- Covers the loudspeaker in a toy dog's chest. It lets the sound out and keeps a child's fingers off the cone.
- It sits in a round ABS ring. Datum: the ring's front edge.
- The ring's bore is 32.3 mm and 1.6 mm deep. Below lies a flat ledge that leaves an opening of 24.3 mm.
- The speaker's 28 mm rim is cemented to the back of this ledge, 2.8 mm below the datum; the grille may not touch the speaker.
- The grille must stay in for good, and it is a visible part of the white and blue toy. Here it is white.
- Children press on it with their fingertips.
- Dry rooms. 200,000 a year.

White ABS matches the visible job, and it can be cemented to the ABS ring, which leaves no clip to break or pick at.

The disc is 32 mm across, 0.15 mm clear all round, and its flat edge stands on the ledge. From there it domes outward by 2 mm. The dome makes 1.6 mm of plastic stiffer against a fingertip than a flat disc, and takes the middle further from the cone.

Six straight slots, 1.7 mm wide, are too narrow for a finger. Their lengths go from 11.5 mm at the sides to 20 mm in the middle, so they follow the round opening. Together they open about 158 mm², a third of the 464 mm² behind them. The bars between are 2.5 mm wide.

All slots run through along the axis, so two plain mould halves meet in them and no slide is needed.

The part in FreeCAD (millimetres):

```python
"""Grille."""

import math

import FreeCAD as App
import Part
from FreeCAD import Vector

GRILLE_D = 32
GRILLE_DOME = 2
GRILLE_T = 1.6
SLOT_W, SLOT_PITCH, SLOT_LENGTHS = 1.7, 4.2, (11.5, 16, 20, 20, 16, 11.5)

r = GRILLE_D / 2


def dome_arc(top, x, z):
    """Arc in the XZ plane, level at (0, top) and ending at (x, z)."""
    h = top - z
    radius = (x**2 + h**2) / (2 * h)
    a = math.asin(x / radius) / 2
    mid = Vector(radius * math.sin(a), 0, top - radius * (1 - math.cos(a)))
    return Part.Arc(Vector(0, 0, top), mid, Vector(x, 0, z)).toShape()


def slot(x, length):
    """Slot cutter along Y, centred on (x, 0)."""
    w = SLOT_W / 2
    y = length / 2 - w
    z = -5
    a, b = Vector(x + w, -y, z), Vector(x + w, y, z)
    c, d = Vector(x - w, y, z), Vector(x - w, -y, z)
    wire = Part.Wire([
        Part.LineSegment(a, b).toShape(),
        Part.Arc(b, Vector(x, length / 2, z), c).toShape(),
        Part.LineSegment(c, d).toShape(),
        Part.Arc(d, Vector(x, -length / 2, z), a).toShape(),
    ])
    return Part.Face(wire).extrude(Vector(0, 0, 10))


outer = dome_arc(GRILLE_DOME, r, 0)
rim = Part.makePolygon([
    Vector(r, 0, 0),
    Vector(r, 0, -GRILLE_T),
    Vector(r - 1.5, 0, -GRILLE_T),
])
inner = dome_arc(GRILLE_DOME - GRILLE_T, r - 1.5, -GRILLE_T)
axis_line = Part.LineSegment(
    Vector(0, 0, GRILLE_DOME - GRILLE_T), Vector(0, 0, GRILLE_DOME)
).toShape()
profile = Part.Face(Part.Wire([outer] + rim.Edges + [inner, axis_line]))
grille = profile.revolve(Vector(0, 0, 0), Vector(0, 0, 1), 360)

slots = [slot(SLOT_PITCH * (k - 2.5), length) for k, length in enumerate(SLOT_LENGTHS)]
grille = grille.cut(Part.makeCompound(slots))

result = grille
Part.show(result)
```
